People walk past the sides of an outdoor load bank, and a removable cover has to keep them away from the hot air duct inside. It closes a frame opening 1213 mm wide and 884.35 mm high and lies on steel strips 25.4 mm wide round the edge, set 1.9 mm back from the cabinet's outside and tapped M6 on a line 14 mm from the opening's edge: in each corner and halfway along each side. Two ribs, 72 mm wide and 680 mm high, stiffen it from behind, 220 mm to each side of its middle; the duct's nearest edge is about 90 mm behind it, no seal is asked for, the only load is a person leaning on it, and 200 are made a year.

The strips lie 1.9 mm back, so a flat sheet of that gauge ends flush with the cabinet. It measures 1209 × 880.35 mm, which leaves a 2 mm gap all round for the errors of a welded frame. For the same reason its eight holes are 7 mm for M6 screws.

There is no gasket to keep squeezed, so one screw in each corner and one halfway along each side are enough, up to 592.5 mm apart. The two ribs keep the wide middle from giving way when someone leans on it.

With about 90 mm of air between it and the duct, the panel can be painted DC01 and needs no stainless steel. At 200 a year it is laser cut, as a blanking die wouldn't pay. The ribs are spot welded on before powder coating, so the coat covers both. The sheet weighs about 16 kg (1.209 × 0.880 × 1.9 × 7.85).

The part in OpenSCAD (millimetres):

```openscad
// Upper side panel.

$fn = 96;

DEPTH = 1750;
HEIGHT = 2000;
SHEET = 1.9;
COARSE_6 = 7;  // M6 in the coarse series, where a panel meets a welded frame
POST = 63.5;
RAIL = 50.8;
HEAD_H = 95.25;
HEAD_LOW = HEIGHT - HEAD_H;
SIDE_RAIL_Z = 995;
UPRIGHT_Y = 410;
CHAMBER_Y = UPRIGHT_Y + POST;
// width, height, screws up each side, screws between the corners of each level edge
UPPER_SIDE = [DEPTH - POST - CHAMBER_Y, HEAD_LOW - SIDE_RAIL_Z - RAIL / 2, 3, 1];
PANEL_GAP = 2;
SCREW_INSET = 14;
CORNER_R = 3;

// Even places about 0.
function spread(count, pitch) = [for (k = [0 : count - 1]) (k - (count - 1) / 2) * pitch];

function upright_screws(opening) =
    spread(opening[2], (opening[1] - 2 * SCREW_INSET) / (opening[2] - 1));

function level_screws(opening) =
    spread(opening[3], (opening[0] - 2 * SCREW_INSET) / (opening[3] + 1));

function panel_screws(opening) =
    let (u = opening[0] / 2 - SCREW_INSET, v = opening[1] / 2 - SCREW_INSET)
    concat(
        [for (side = [-1, 1], at = upright_screws(opening)) [side * u, at]],
        [for (side = [-1, 1], at = level_screws(opening)) [at, side * v]]
    );

module rounded_rectangle(w, h, r) {
    offset(r = r)
        square([w - 2 * r, h - 2 * r], center = true);
}

module panel(opening, t = SHEET) {
    translate([0, 0, -t])
        linear_extrude(height = t)
            difference() {
                rounded_rectangle(opening[0] - 2 * PANEL_GAP, opening[1] - 2 * PANEL_GAP, CORNER_R);
                for (point = panel_screws(opening))
                    translate(point)
                        circle(d = COARSE_6);
            }
}

panel(UPPER_SIDE);
```
